Please design the crank that moves a robot's elbow through a push rod. Datum: the shoulder axis, at the face of the drive shaft's flange; levels count toward the robot's middle.

- Drive flange at level 0: 50 mm pilot, eight M12 screws on a 78 mm circle, one 10 mm dowel on the same circle, midway between two screws.
- The arm's leg rides on the crank in a ball bearing, 100 mm bore, 13 mm wide, from level 24.
- The rod's 30 mm pin lies 150 mm from the axis. It seats 24 mm deep, with its seat's mouth at level 46, and is held by an M10 screw through it. The rod's middle is at level 62.

Between the housing wall at level -3 and the leg at level 24 the crank must swing freely. Peak torque is 1,200 N·m. The rod then pulls with up to 19 kN, at 25° to the crank's length. Yearly need: 1,500.

The gap between wall and leg is 27 mm, so the crank's plate is 21 mm thick and clears both by 3 mm. It tapers from 62 mm radius at the hub to 30 mm at the pin.

The rod pulls 51.5 mm beside the plate's middle. The 17 kN along the crank therefore bend it sideways, and that decides the section: with the other loads added, about 200 MPa just inside the pin's boss. Ductile iron stands that, and it casts hub, plate and boss in one piece without a core. The boss meets the plate at this very spot, where a sharp corner would start a crack. Its foot therefore has a 5 mm fillet on the hub's side. The fillet runs out beside the pin, since the plate has no room for it farther out.

The hub's journal is 100.01 mm across and 15 mm long, so the leg's bearing sits fully on it. The M12 threads are 26 mm deep. The pin's seat is 25 mm deep, 1 mm more than the pin enters, so the screw clamps the rod's bearing and not the pin's end.

The part in build123d (millimetres):

```python
"""Crank. The shoulder axis is the y axis; the drive flange's face, level 0, lies at y = -92, and levels count toward +y."""

import math
from functools import cache
from build123d import *

def polar(r, angle, about=(0, 0)):
    return about[0] + r * math.cos(math.radians(angle)), about[1] + r * math.sin(math.radians(angle))


def circle_of(count, d, about=(0, 0), first=0):
    return [polar(d / 2, first + 360 * k / count, about) for k in range(count)]


def heading(a, b):
    return math.degrees(math.atan2(b[1] - a[1], b[0] - a[0]))


CRANK = 150
CENTRE = (0, 0)
TIGHT = 0.01
LEAD_IN = 0.5
DRAFT = 1.5
CUP_THREAD, PIPE_THREAD = 9.73, 20.96  # G1/8 and G1/2, ISO 228
PITCH = {3: 0.5, 4: 0.7, 5: 0.8, 6: 1, 8: 1.25, 10: 1.5, 12: 1.75, 14: 1.5, 20: 1.5, CUP_THREAD: 0.907, PIPE_THREAD: 1.814}  # M14 and M20 are fine threads of ports
BALL = {"608": (8, 22, 7), "6002": (15, 32, 9), "6004": (20, 42, 12), "6005": (25, 47, 12), "3205": (25, 52, 20.6), "4206": (30, 62, 20),
        "61808": (40, 52, 7), "61816": (80, 100, 10), "61818": (90, 115, 13), "61820": (100, 125, 13)}
TAPER = {"32006": (30, 55, 17), "32010": (50, 80, 20), "32920": (100, 140, 25)}
ROLLER = {"NJ205": (25, 52, 15)}
BEARING = BALL | TAPER | ROLLER


def journal(size):
    d = BEARING[size][0]
    return d + (TIGHT if d > 10 else TIGHT / 2)  # k5


HUB_FACE = 92
ARM_SCREWS = circle_of(8, 78, first=22.5)
ARM_DOWEL = (39, 0)
ARM_HALF = 68
LEG_IN = 50
ROD_Y = -30
PIN_D = 30
PIN_LONG = 50
BOSS_FILLET = 5  # at the foot of the pin's boss, where the plate is bent most


def point(axis, spot, level):
    u, v = spot
    return Vector({"X": (level, u, v), "Y": (u, level, v), "Z": (u, v, level)}[axis])


def facing(axis, spot, level, way=1):
    return Plane(point(axis, spot, level), x_dir=point(axis, (1, 0), 0), z_dir=point(axis, CENTRE, way))


def belt(circles):
    """The face inside a belt laid anticlockwise round circles (u, v, radius); one of negative radius presses it in."""
    ways = [heading(p, q) - math.degrees(math.acos((p[2] - q[2]) / math.dist(p[:2], q[:2]))) for p, q in zip(circles, circles[1:] + circles[:1])]
    edges = []
    for p, q, on, off in zip(circles, circles[1:] + circles[:1], ways[-1:] + ways, ways):
        wrap = (off - on) % 360 - 360 * (p[2] < 0)
        edges.append(Edge.make_three_point_arc(*(polar(p[2], on + wrap * k / 2, p) for k in range(3))))
        edges.append(Edge.make_line(polar(p[2], off, p), polar(q[2], off, q)))
    return Face(Wire(edges))


def pad(axis, circles, a, b, draft=DRAFT, edge=0, mode=Mode.ADD):
    """A drafted extrusion of a belt's outline, with its far edge rounded."""
    plane = facing(axis, CENTRE, a, b - a)
    if plane.y_dir.dot(point(axis, (0, 1), 0)) < 0:
        circles = [(u, -v, r) for u, v, r in reversed(circles)]
    outline = belt(circles) if len(circles) > 1 else Face(Wire.make_circle(circles[0][2], Plane(circles[0][:2] + (0,))))
    solid = Solid.extrude_taper(outline, (0, 0, abs(b - a)), draft) if draft else Solid.extrude(outline, (0, 0, abs(b - a)))
    if edge:
        solid = solid.fillet(edge, solid.faces().sort_by(Axis.Z)[-1].edges())
    add(plane * solid, mode=mode)


def boss(axis, spots, d, a, b, mode=Mode.ADD):
    add([Solid.make_cylinder(d / 2, abs(b - a), facing(axis, spot, a, b - a)) for spot in spots], mode=mode)


def bore(axis, spots, d, a, b, lead=0):
    """A hole, with a lead-in chamfer at its mouth if it is a seat."""
    boss(axis, spots, d, a, b, Mode.SUBTRACT)
    if lead:
        add([Solid.make_cone(d / 2 + lead, d / 2, lead, facing(axis, spot, a, b - a)) for spot in spots], mode=Mode.SUBTRACT)


def seat(axis, spots, d, a, b):
    bore(axis, spots, d, a, b, LEAD_IN)


def tapped(axis, spots, d, a, b):
    """A blind thread; the tap drill goes three pitches further."""
    bore(axis, spots, d, a, b)
    bore(axis, spots, d - PITCH[d], a, b + math.copysign(3 * PITCH[d], b - a))


def boss_foot():
    """The fillet between the pin's boss and the plate, on the hub's side. It runs out beside the pin, where the plate has no room for it."""
    top, r = -ARM_HALF - 3, 25.6 + BOSS_FILLET  # the plate's face; the hollow's middle, set so that it cuts just into the boss
    with BuildPart() as foot:
        boss("Y", [(-CRANK, 0)], 2 * r, top - 2, top + BOSS_FILLET)
        with Locations(facing("Y", (-CRANK, 0), top + BOSS_FILLET - 0.03)):  # and just into the plate
            Torus(r, BOSS_FILLET, mode=Mode.SUBTRACT)
        pad("Y", [(*CENTRE, 57), (-CRANK, 0, 25)], top - 3, top + BOSS_FILLET + 1, 3, mode=Mode.INTERSECT)
    return foot.part


@cache
def crank_body():
    with BuildPart() as body:
        pad("Y", [(*CENTRE, 62), (-CRANK, 0, 30)], -HUB_FACE, -ARM_HALF - 3, 3, 3)
        pad("Y", [(-CRANK, 0, 26)], -ARM_HALF - 5, ROD_Y - 18, 3, 3)
        add(boss_foot())
        boss("Y", [(-CRANK, 0)], 40, ROD_Y - 20, ROD_Y - 16)
        boss("Y", [CENTRE], 106, -ARM_HALF - 5, -ARM_HALF)
        boss("Y", [CENTRE], journal("61820"), -ARM_HALF, -LEG_IN - 3)
    return body.part


@cache
def make_crank():
    with BuildPart() as crank:
        add(crank_body())
        seat("Y", [CENTRE], 50, -HUB_FACE, -LEG_IN)
        tapped("Y", ARM_SCREWS, 12, -HUB_FACE, 26 - HUB_FACE)
        bore("Y", [ARM_DOWEL, (-CRANK, 0)], 10, -HUB_FACE, ROD_Y)
        seat("Y", [(-CRANK, 0)], PIN_D, ROD_Y - 16, ROD_Y + 9 - PIN_LONG)  # deeper than the pin, whose head clamps the bearing
    return crank.part


result = make_crank()
```
